Two thin arms, each 75 mm long, swing together under basket handles. This axle joins them to each other and to their crank.

Distances are from the middle of the axle. Ball bearings with an 8 mm bore sit near the ends, and their inner rings end at 154 on both sides. Outside them go the arms' hubs, bore 8 and 10 long, centred at 160. The crank, bore 8 and 8 wide, is centred at 27 on the right. Hubs and crank each have an M4 set screw, and all three screws come from the same side. The arms must stay in line with each other and come off again for service.

The crank gives 1 N m, 2 N m at peak, and swings 60 degrees at 90 degrees per second. A link drives it by a pin 25 mm from the axle's centre line; the link runs at 34.5 on the right, and is square to the crank in mid-swing. One arm may jam and take it all. It works in UV-C light; 200 axles a year.

Stainless 304 bar suits the light and needs no coating that would spoil the fits. It is turned to 330 mm, flush with the outer ends of the hubs, and ground to 7.99 mm so that bearings, hubs and crank slide on by hand. Both ends have 0.5 mm chamfers to start them.

Three flats, 6 mm wide and 0.5 deep, lie in one plane at the hubs and the crank. They line up the arms, and the burrs that the set screws raise stay below the round surface, so everything still comes off.

The worst case is the far arm jamming, 187 mm from the crank. At 1 N m the axle twists by 0.35 degrees, or 0.5 mm at the arm's tip. At 2 N m the shear stress across a flat is about 24 MPa. Bending counts for more. At the ends of the swing the link then pulls with 2000 / (25 x cos 30°) = 92 N, between bearings 303 mm apart. The right bearing takes 57 N of it, 125 mm from the crank, which makes 7 N m and 140 MPa there. With the shear that is equal to about 146 MPa, against a yield of about 200 MPa. A 7 mm axle would see about 218 MPa and bend for good, so strength justifies 8 mm as well as stiffness and the bearing bore.

At 1 N m the axle also bows by about 0.6 mm at the crank. Both arms then lag together by about 1.5 degrees, or 2 mm at their tips, but stay in line but for the twist.

CAD program (FreeCAD, mm):

```python
"""Axle. It runs along z from its left end at z = 0; the middle, from which the brief measures, is at z = 165."""

import FreeCAD as App
import Part
from FreeCAD import Vector

LEAD_IN, SLIP = 0.5, 0.01  # chamfer of reamed bores and of the shafts that enter them; play of a ground shaft
AXLE_D = 8
AXLE_L = 330
FLAT_W, FLAT_R = 6, AXLE_D / 2 - 0.5  # seats of the set screws
CRANK_X = 23
CRANK_T = 8
TINE_X = 160
HOME_SENSOR_X = CRANK_X + CRANK_T / 2


def block(x0, x1, y0, y1, z0, z1):
    return Part.makeBox(x1 - x0, y1 - y0, z1 - z0, Vector(x0, y0, z0))


FLATS = [AXLE_L / 2 + x for x in (-TINE_X, HOME_SENSOR_X, TINE_X)]

axle = Part.makeCylinder((AXLE_D - SLIP) / 2, AXLE_L)
axle = axle.makeChamfer(LEAD_IN, [e for e in axle.Edges if isinstance(e.Curve, Part.Circle)])
for z in FLATS:
    axle = axle.cut(block(-AXLE_D, -FLAT_R, -AXLE_D, AXLE_D, z - FLAT_W / 2, z + FLAT_W / 2))

result = axle
Part.show(result)
```
